- Fixed core of a drone's outer-rotor motor: holds the stator and both shaft bearings on the pod.
- Heights are from the pod's top face, on the motor's axis.
- Pod: 92 mm across, with a 67 mm locating bore. Four M4 screws come from below on a 77 mm circle, at 45° to the arm.
- Stator: 58 mm bore, from 13 to 31 mm high. Its winding starts at radius 31.8 mm, lies outwards from there and hangs down to 9.5 mm.
- Bearings 6001 (12 x 28 x 8): at 4 to 12 mm and 25 to 33 mm. A wave washer 1.4 mm high preloads the upper one from below.
- Three 3 mm phase leads rise at radius 37 mm, 7 mm apart along the arm, on its -y side (x outboard, z up).
- The rotor's 92 mm steel ring turns from 10.5 mm upwards.
- Cooling air comes from the pod below.
- Loads: 170 N upwards on the shaft, 5.5 N m on the stator.
- Wet air; 1,800 a year.

Stator and bearings must share one axis or the air gap suffers, so their seats belong on one turned piece. 6061 is light and carries the winding's heat down to the pod.

The lower bearing enters from below, against a shoulder over it. Lift pushes its outer ring onto that shoulder, not out of the seat. This bore is 27.98 mm for a press fit. Aluminium outgrows the steel ring by about 0.02 mm over 60 K, so a hot post loses that grip: the ring goes in with retaining compound, which holds it then. The upper one is 28 mm, so its ring can slide on the wave washer.

An 8 mm flange takes the four M4 threads, and a 66.9 mm pilot centres it in the pod. Its top leaves 2.5 mm under the turning ring, where the air gets out. The post is 57.94 mm across, which leaves a thin bond line in the stator.

Eight 11 mm vents pass up through the post. At radius 21.5 mm they leave about 2 mm of wall on both sides, to the bearing seats and to the stator. Three 4.5 mm holes take the sleeved phase leads.

The model, in FreeCAD:

```python
"""Stator carrier."""

import math
import FreeCAD as App
import Part
from FreeCAD import Vector

LEAD_IN = 0.5
POD_D = 92
PILOT_D = 67
PILOT_H = 2
MOTOR_SCREW_R = 38.5
FLANGE_H, RECESS_D, RECESS_Z = 8, 61, 4
STATOR_BORE = 58
STATOR_Z = 13
POST_TOP, POST_BORE = 33, 24.5
VENTS, VENT_D, VENT_R = 8, 11, 21.5
PHASE_HOLE_D = 4.5
PHASE_R = 37
PHASE_X = (-7, 0, 7)
BEARING_D = 28
BEARING_W = 8
BEARING_PRESS = 0.02
PRELOAD_HIGH = 1.4
PRELOAD_Z = POST_TOP - BEARING_W - PRELOAD_HIGH
BOND = 0.06  # play of a bonded seat
SIDES = (1, -1)


def sin(degrees):
    return math.sin(math.radians(degrees))


def cos(degrees):
    return math.cos(math.radians(degrees))


def four(x, y):
    return [(i * x, j * y) for i in SIDES for j in SIDES]


def turned(outline):
    """A solid of revolution from (radius, height) points about Z."""
    points = [Vector(r, 0, z) for r, z in outline]
    face = Part.Face(Part.makePolygon(points + points[:1]))
    return face.revolve(Vector(0, 0, 0), Vector(0, 0, 1), 360)


def holes(places, radius, top):
    """Drills at the (x, y) places, from below the flange to above the top."""
    return [Part.makeCylinder(radius, top + 2, Vector(x, y, -1)) for x, y in places]


MOTOR_SCREWS = four(MOTOR_SCREW_R * cos(45), MOTOR_SCREW_R * sin(45))
MOTOR_VENTS = [(VENT_R * cos(360 / VENTS * (k + 0.5)), VENT_R * sin(360 / VENTS * (k + 0.5))) for k in range(VENTS)]
PHASE_HOLES = [(x, -math.sqrt(PHASE_R**2 - x**2)) for x in PHASE_X]


def carrier_profile():
    """From the pilot's face: its outside, the post's outside from the top, and the bores from below and from above."""
    pilot, post, seat, c = (PILOT_D - 0.1) / 2, (STATOR_BORE - BOND) / 2, (BEARING_D - BEARING_PRESS) / 2, LEAD_IN
    return ([(pilot - c, -PILOT_H), (pilot, c - PILOT_H), (pilot, 0), (POD_D / 2 - c, 0), (POD_D / 2, c), (POD_D / 2, FLANGE_H - 1)],
            [(post - c, POST_TOP), (post, POST_TOP - c), (post, STATOR_Z), (post + 1.5, STATOR_Z), (post + 1.5, FLANGE_H), (POD_D / 2 - 1, FLANGE_H), (POD_D / 2, FLANGE_H - 1)],
            [(RECESS_D / 2, -PILOT_H), (RECESS_D / 2, RECESS_Z), (seat + c, RECESS_Z), (seat, RECESS_Z + c), (seat, RECESS_Z + BEARING_W), (POST_BORE / 2, RECESS_Z + BEARING_W)],
            [(BEARING_D / 2 + c, POST_TOP), (BEARING_D / 2, POST_TOP - c), (BEARING_D / 2, PRELOAD_Z), (POST_BORE / 2, PRELOAD_Z)])


below, above, lower_bore, upper_bore = carrier_profile()
carrier = turned(below + above[-2::-1] + upper_bore + lower_bore[::-1])
carrier = carrier.cut(holes(MOTOR_VENTS, VENT_D / 2, POST_TOP))
carrier = carrier.cut(holes(MOTOR_SCREWS, 2, FLANGE_H))  # M4
carrier = carrier.cut(holes(PHASE_HOLES, PHASE_HOLE_D / 2, FLANGE_H))

result = carrier
Part.show(result)
```
